At a charging dock, sprung fingers press on two flat contacts on a robot's tail and pass 30 A at 48 V. Design the contact, 600 a year. It lies on the outside of a 3 mm plastic panel, which has two 5.5 mm holes 56 mm apart on the contact's centreline and, midway between them, a window of 28 × 11 mm. Through the window an M5 ring lug 1 mm thick is joined to its back. The second contact's centreline is 20 mm above, and there is 110 mm of free width. The fingers slide over the face at every docking, so nothing may stand out of it.

A copper bar, 80 × 15 × 6 mm, does this without any joint between finger and lug. Its width covers the 11 mm window and leaves 5 mm of air to the second contact. Even across a screw hole, 60 mm² of copper remain for 30 A, so heat in the bar is no concern.

The 6 mm thickness is for the threads. Three M5 holes at 28 mm pitch take the two panel screws and the lug's screw, all from behind. The holes go right through, but each screw ends 1 mm short of the face, with 5 mm of thread engaged, so nothing stands out. Corners of radius 4 leave no sharp points for a hand to meet. They don't help a finger over the 6 mm step at the bar's edge, so the dock's fingers must land on the face and stay on it. It is laser-cut from plate, tapped and deburred, and left bare, since the fingers wipe its face at every docking.

CAD program (OpenSCAD, mm):

```openscad
// Charging contact.

$fn = 96;

CONTACT = [80, 15, 6];
CONTACT_BOLTS = 56;

eps = 0.01;

function circle_of(radius, count, start = 0) =
    [for (k = [0 : count - 1]) let (a = start + 360 * k / count) radius * [cos(a), sin(a)]];

// Round holes in the sketch at hand.
module holes(points, diameter) {
    difference() {
        children();
        for (p = points)
            translate(p) circle(d = diameter);
    }
}

module rounded_rectangle(size, radius) {
    offset(r = radius)
        square([size[0] - 2 * radius, size[1] - 2 * radius], center = true);
}

linear_extrude(height = CONTACT[2])
    holes(concat([[0, 0]], circle_of(CONTACT_BOLTS / 2, 2)), 5)
        rounded_rectangle([CONTACT[0], CONTACT[1]], 4);
```
